Two side plates of a hook block must stand exactly 52 mm apart, so that the sheave between them turns freely. Design the distance piece for the three bolts that hold the plates together.

From the sheave's axis, y up:
- Bolts: M12, in 13.5 mm holes, at (0, 170), (-145, 55) and (145, 55) mm.
- The sheave is 272 mm across. Its 10 mm rope runs up on both sides, from x = ±125 mm, and leans outward by up to 3.5°.
- Each bolt may clamp with 20 kN.
- The block works under water.
- 60 a year.

The rope decides how thick the piece may be. When it hangs straight, its outer side is at x = 130 mm and the lower bolts are at 145 mm, so a radius of 15 mm would already touch. I take tube of 20 mm outside diameter, which leaves 5 mm to the straight rope, 1.4 mm when it leans most, and 9 mm to the sheave's rim.

With a 3 mm wall the bore is 14 mm and slips over an M12 bolt. The section is π × 17 × 3 = 160 mm², so 20 kN of clamping gives 125 MPa. S235 carries that with nearly half its yield to spare.

The piece has 1 mm of play on its bolt, and the bolt has 0.75 mm in its holes. Together that is 1.75 mm, more than the 1.4 mm beside the rope when it leans most, so a piece that sits too far in would rub on it. The two lower pieces must therefore be pushed outward, away from the rope, and held there while their bolts are tightened.

The piece is sawn from stock tube to 52 mm and painted. Its length sets the gap between the plates, so all three must be cut to the same stop, with square ends.

The model, in FreeCAD:

```python
"""Block spacer. It stands on z = 0, and z is its bolt's axis, not the sheave's."""

import FreeCAD as App
import Part
from FreeCAD import Vector

CHEEK_GAP = 52
BLOCK_SPACER = (20, 3)


def tube(d, wall, length):
    outside = Part.makeCylinder(d / 2, length)
    bore = Part.makeCylinder(d / 2 - wall, length)
    return outside.cut(bore)


result = tube(*BLOCK_SPACER, CHEEK_GAP)
Part.show(result)
```
